Control horns on a foam aircraft are screwed right through the surface. This piece lies on the far side and takes the screws.

Datum: midway between the two screw axes, on the seat in the foam; z points away from the foam, along the screws; mm.

- Screws: two 2 mm tapping screws, 24 apart. Their tips end at z -1.5.
- Spacers round the screws, 4 in diameter, end at z -6. The holes in the foam are 4.8 wide there.
- The seat falls 13 degrees toward the trailing edge, square to the line between the screws. On the two ailerons it bears the whole plate. The rudder's skin falls only about 4.5 degrees, and the seat cuts into it only from 5.5 behind the screws. Ahead of that the foam lies below the seat's plane, by 0.8 at the screws and 1.7 at the plate's front edge.
- Load: the rod pulls forward with 23 N on an eye 11 from the horn's base, and the base tips about its front edge, 7 ahead of the screws. That pulls each screw with 18 N.
- Outdoors, in rain.
- Three to an aircraft, 4,500 a year.

Screws can't hold in foam, so the plate brings its own thread and spreads the pull. PA6 takes tapping screws well, and 4,500 a year justify an injection mould.

The plate is 36 x 21 mm and 1.5 thick. It spreads 36 N to about 0.05 MPa on the foam. It follows the 13 degree slope, while its two bosses stand along the screws. Bosses and holes therefore point the way the mould opens, and no slide is needed.

Each boss is 4.5 mm across and reaches down to z -6, where it meets its spacer. The screw then clamps plastic on plastic and doesn't crush the foam.

The 1.55 mm pilot hole is 6 deep and closed at the top. The screw enters it by 4.5 mm, and the outer face stays smooth and keeps the rain out.

On the rudder the plate alone would miss the foam over its front 11 mm, by 0.8 mm at the screws and 1.7 mm at the front edge. There it would neither spread the pull nor keep the rain out. So this wedge is filled with thickened epoxy when the plate is glued in, about 0.3 cm³, kept out of the screw holes and wiped flush along the front edge and both sides. The screws are driven before it sets: the bosses then stand on their spacers and hold the plate at its height. Once the epoxy is hard the whole plate bears, as on the ailerons.

The model, in FreeCAD:

```python
"""Horn plate. The plate opposite the horn; it slopes with the surface, and its bosses take the horn's screws."""

import math
import FreeCAD as App
import Part
from FreeCAD import Vector

WALL = 1.5
DRAFT = 1
PILOT_2 = 1.55
BOSS_2 = 4.5
HORN_BASE = (36, 8, 29)
HORN_SCREWS = (12, 15)
HORN_SLOPE = 13  # the ailerons' slope; on the rudder thickened epoxy fills the wedge under the plate's front


def tan(degrees):
    return math.tan(math.radians(degrees))


def peg(start, way, d, length, draft=0):
    """A round bar from start along way, which narrows by its draft."""
    if draft:
        return Part.makeCone(d / 2, d / 2 - length * tan(draft), length, start, way)
    return Part.makeCylinder(d / 2, length, start, way)


def oblong(x0, x1, y0, y1, radius):
    r, z = radius, Vector(0, 0, 1)
    return Part.Face(Part.Wire([
        Part.makeLine(Vector(x0 + r, y0, 0), Vector(x1 - r, y0, 0)),
        Part.makeCircle(r, Vector(x1 - r, y0 + r, 0), z, 270, 360),
        Part.makeLine(Vector(x1, y0 + r, 0), Vector(x1, y1 - r, 0)),
        Part.makeCircle(r, Vector(x1 - r, y1 - r, 0), z, 0, 90),
        Part.makeLine(Vector(x1 - r, y1, 0), Vector(x0 + r, y1, 0)),
        Part.makeCircle(r, Vector(x0 + r, y1 - r, 0), z, 90, 180),
        Part.makeLine(Vector(x0, y1 - r, 0), Vector(x0, y0 + r, 0)),
        Part.makeCircle(r, Vector(x0 + r, y0 + r, 0), z, 180, 270),
    ]))


wide, front, aft = HORN_BASE
base = oblong(-wide / 2, wide / 2, -5.5, 15.5, 2)
part = base.rotated(Vector(0, 0, 0), Vector(1, 0, 0), -HORN_SLOPE).extrude(Vector(0, 0, WALL))
down = Vector(0, 0, -1)
screws = (-HORN_SCREWS[0], HORN_SCREWS[0])
part = part.fuse([peg(Vector(x, 0, 0.7), down, BOSS_2, 6.7, DRAFT) for x in screws]).removeSplitter()
part = part.cut([peg(Vector(x, 0, 0), down, PILOT_2, 7) for x in screws])

result = part
Part.show(result)
```
